- Hood for each end of the moving table on a linear axis. It hides the wiper holder and keeps falling cardboard dust off it.
- Datum: x outward from the table's end face, z up from the machine body's top. The table is 100 mm wide, from z 1 to z 22.
- Wiper holder inside: 71.7 mm wide. The cover must clear its edges at x 1, z 18.5; x 15, z 12; and x 27, z 5. Its shelf, top at z 12 and 3 mm thick, has 3.4 mm holes at x 5, y ±22 for 2.9 x 9.5 mm tapping screws from below.
- A steel strip lies on the body, top at z 0.3, and must not be touched.
- In an emergency stop, a clamp 2.8 mm high comes within 33.5 mm of the table's end. The stop is at 446 m/s² with the full load, and at about 1500 m/s² with the table empty.
- No screws visible from outside. 5 to 40 °C.
- Quantity: 800 a year, the same piece at both ends.

A hollow, sloping hood with bosses inside would be slow to mill. At 800 a year, all alike, one mould is worth having. ABS is tough enough: the cover weighs about 12 g, so the emergency stop pulls on it with at most 0.012 x 1500 = 18 N, when the table is empty.

It is 30 mm long, which leaves 3.5 mm to the clamp in that stop. Its rim is level with the table's underside, 0.7 mm above the strip. The roof starts level with the table and after 4 mm falls at 30°, clearing the holder's two outer edges by about 0.7 mm.

Walls are 2.5 mm. Two bosses reach down to the shelf, with 2.3 mm pilot holes 7.2 mm deep; the screws enter them by 6.5 mm. Two ribs straddle the holder and keep the cover in line. They are 1.2 mm thick, about half the wall, against sink marks outside.

The mould parts at the lower rim, with 0.5° of draft, and a slide forms the open back.

CAD program (build123d, mm):

```python
"""End cover. A shell with two screw bosses and two ribs under its roof.
The solid's z = 0 is the table's underside, z 1 in the brief. Heights named _H count from the machine body's underside, 100 below its top."""

import math
from build123d import *

WIDTH = 100
TABLE_UNDER_H = 101
TABLE_H = 122
END_COVER_LENGTH, END_COVER_FLAT, END_COVER_SLOPE = 30, 4, 30
END_COVER_WALL, DRAFT = 2.5, 0.5
BOSS_X, BOSS_YS, BOSS_D, BOSS_H, BOSS_PILOT, BOSS_DEPTH = 5, (-22, 22), 5.4, 112, 2.3, 7.2  # from the table's end
OUTSIDE_R, INSIDE_R = 1.2, 0.8  # outer edges and inner corners
RIB_YS, RIB_THICK, RIB_H = (-37, 37), 1.2, 110  # the ribs straddle the wiper holder
ON = (Align.CENTER, Align.CENTER, Align.MIN)
CUT = Mode.SUBTRACT


def hood(inset):
    """The end cover's outside, or with an inset the room under it; x = 0 is the table's end and z = 0 its underside."""
    top, back, knee = TABLE_H - TABLE_UNDER_H - inset, -inset, END_COVER_FLAT - inset * math.tan(math.radians(END_COVER_SLOPE / 2))
    with BuildPart() as shape:
        with BuildSketch():
            with Locations((back, 0)):
                Rectangle(END_COVER_LENGTH, WIDTH - 2 * inset, align=(Align.MIN, Align.CENTER))
        extrude(amount=top, taper=DRAFT)
        split(bisect_by=Plane(Pos(knee, 0, top) * Rot(0, END_COVER_SLOPE, 0)), keep=Keep.BOTTOM)
        fillet([e for e in shape.edges() if e.center().Z > 0.1 and e.center().X > 0.5], INSIDE_R if inset else OUTSIDE_R)
    return shape.part


outside, inside = hood(0), hood(END_COVER_WALL)
bosses, high, lean = [(BOSS_X, y, BOSS_H - TABLE_UNDER_H) for y in BOSS_YS], TABLE_H - RIB_H, math.tan(math.radians(DRAFT))
with BuildPart() as room:
    add(inside)
    with Locations(*bosses):
        Cone(BOSS_D / 2, BOSS_D / 2 + high * lean, high, align=ON, mode=CUT)
    with BuildSketch(Plane.XY.offset(RIB_H - TABLE_UNDER_H)):
        with Locations(*((0, y) for y in RIB_YS)):
            Rectangle(2 * END_COVER_LENGTH, RIB_THICK)
    extrude(amount=high, taper=-DRAFT, mode=CUT)
    roots = [e for e in new_edges(inside, combined=room.part) if inside.shell().distance_to(e @ 0.5) < 0.001 and (e @ 0.5).X > 0]
    fillet(roots, INSIDE_R)
with BuildPart() as cover:
    add(outside)
    add(room.part, mode=CUT)
    with Locations(*bosses):
        Cone(BOSS_PILOT / 2, BOSS_PILOT / 2 - BOSS_DEPTH * lean, BOSS_DEPTH, align=ON, mode=CUT)
    fillet([e for e in cover.edges(Select.LAST).filter_by(GeomType.CIRCLE) if e.arc_center.Z > bosses[0][2] + 1], INSIDE_R)

result = cover.part
```
